- Sits on a rotor's spindle between the hub and a blade grip, and keeps them apart when the rotor stands still.
- Spindle: 15 mm, ground steel.
- Hub side: an elastic bush, 23 mm outside, ends flush with the hub's face, in a bore with a 0.5 mm chamfer. The spindle rocks by about 1° round a point 33 mm behind that face, and this piece rocks along; it must not touch the hub's metal.
- Grip side: its aluminium end face is 3 mm from the hub's face, 29 mm across, with a needle bearing of 21 mm outside diameter right behind it. The grip turns by 31° on the spindle as the blade's pitch changes.
- Load: only the grip's weight and handling. In flight the blade pulls the grip away.
- Grease inside, dust outside.
- 240 a year.

The grip turns against this ring and the ring may run dry, so I take acetal, which slides on aluminium without grease. With hardly any load, it needs no metal. At 240 a year it is turned on the end of a bar and parted off.

The ring has two steps. Toward the hub it is 22 mm across and 1 mm high, so it bears on the elastic bush alone. Toward the grip it widens to 27 mm for the other 2 mm, which covers the needle bearing against dust.

The first step keeps the wide part 1 mm off the hub. At 1° of rocking the narrow end moves 33 × 0.0175 = 0.6 mm sideways, which its 0.5 mm of room and the bore's chamfer just allow. The 15.1 mm bore slips over the spindle by hand.

The part in CadQuery (millimetres):

```python
"""Head spacer."""

import cadquery as cq

HUB_HALF = 33
SPINDLE_D = 15
DAMPER_D = 23
GRIP_START = 36
GRIP_ROOT_D = 29

high, bore = GRIP_START - HUB_HALF, SPINDLE_D + 0.1

result = (
    cq.Workplane("XY")
    .circle((DAMPER_D - 1) / 2)
    .circle(bore / 2)
    .extrude(1)
    .faces(">Z")
    .workplane(origin=(0, 0, 0))
    .circle((GRIP_ROOT_D - 2) / 2)
    .circle(bore / 2)
    .extrude(high - 1)
)
```
